- Job: tie the lower jaw of a nail clipper to the thumb lever above the upper jaw, and let the lever swing full circle about the pin's axis.
- Datum: the face of the lower jaw that the pin pulls on, z upwards.
- Jaws: both have 6 mm holes. The flat round the lower hole reaches 4.2 mm from the pin's axis at its nearest. The upper jaw's top is at z = 10.7 when open.
- Lever: hangs on by a crossbar 1.7 mm high and 1.5 mm front to back, in a gap 5 mm wide, with its axis at z = 11.6. It pulls up with 450 N.
- The lever also flips over the pin's top, so nothing may reach beyond 4.7 mm from the crossbar's axis there.
- Squeezed shut, the jaws let the crossbar drop 2.5 mm; it must not escape. An assembly press can lower it 3.2 mm, once, to fit it from the front.
- 500,000 a year, used wet.

A hook lets the lever go on without a further piece. The pin is cold headed from 4.4 mm stainless 420 wire, which passes the 5 mm gap, and is hardened after one broach stroke cuts the notch.

The notch is 1.9 mm wide for the 1.7 mm crossbar. It enters from the front, rising at 55°, then goes upright into a round seat. Its lip hangs 2.2 mm below the seat's centre, so the crossbar must drop just over 3 mm to leave: more than a squeeze allows, less than the press gives.

The seat lies 0.5 mm ahead of the axis, which leaves 1.75 mm of steel behind it. There 450 N makes about 540 MPa nominal, before the seat's local rise. The top ends 2.2 mm above the crossbar's axis, and its farthest corner is 3.3 mm away, so the lever clears it.

The head is 8.2 mm by 1.4 mm, wider than the hole and still on the flat, with a 0.2 mm radius where it meets the shank.

CAD program (CadQuery, mm):

```python
"""Pin."""

from math import cos, radians, sin, tan
import cadquery as cq

JAW_SHEET, LEVER_SHEET = 1.6, 1.8  # coiled strip
ROOT_X = 57
SPREAD = 4.8
LAND_X = 12.5  # from here to the lip the jaw is level: a flat seat for the pin's head and the lever's nose
PIN_D, PIN_ROUND = 4.4, 0.4
HOOK_CROWN = 2.2  # from the crossbar's axis to the pin's top
HEAD_D, HEAD_HEIGHT, HEAD_ROUND = 8.2, 1.4, 0.2
NOTCH_WIDTH, NOTCH_DROP, NOTCH_ANGLE = 1.9, 1.4, 55  # down from the seat, then out: the hook keeps the lever with the jaws shut
SEAT_X = -0.5  # the seat lies ahead of the axis, which leaves the hook a thick back
BAR_D = 1.7
LAND_Z = (ROOT_X - LAND_X) * tan(radians(SPREAD))
BAR_Z = LAND_Z + JAW_SHEET + LEVER_SHEET / 2
HOOK_Z = LAND_Z + JAW_SHEET + BAR_Z  # the crossbar's height over the head sets the open gap
SEAT_Z = HOOK_Z + (BAR_D - NOTCH_WIDTH) / 2

# The headed pin; the origin is the middle of the head's bearing face.
pin = (
    cq.Workplane("XY")
    .circle(HEAD_D / 2)
    .extrude(-HEAD_HEIGHT)
    .union(cq.Workplane("XY").circle(PIN_D / 2).extrude(HOOK_Z + HOOK_CROWN))
    .edges("%CIRCLE")
    .filter(lambda e: abs(e.Center().z) < 1e-4)
    .fillet(HEAD_ROUND)
    .edges("<Z or >Z")
    .fillet(PIN_ROUND)
)

notch = (
    cq.Workplane("XZ")
    .moveTo(
        SEAT_X - PIN_D / 2 * cos(radians(NOTCH_ANGLE)),
        SEAT_Z - NOTCH_DROP - PIN_D / 2 * sin(radians(NOTCH_ANGLE)),
    )
    .slot2D(PIN_D + NOTCH_WIDTH, NOTCH_WIDTH, NOTCH_ANGLE)
    .extrude(PIN_D, both=True)
    .union(
        cq.Workplane("XZ")
        .moveTo(SEAT_X, SEAT_Z - NOTCH_DROP / 2)
        .slot2D(NOTCH_DROP + NOTCH_WIDTH, NOTCH_WIDTH, 90)
        .extrude(PIN_D, both=True)
    )
)

result = pin.cut(notch)
```
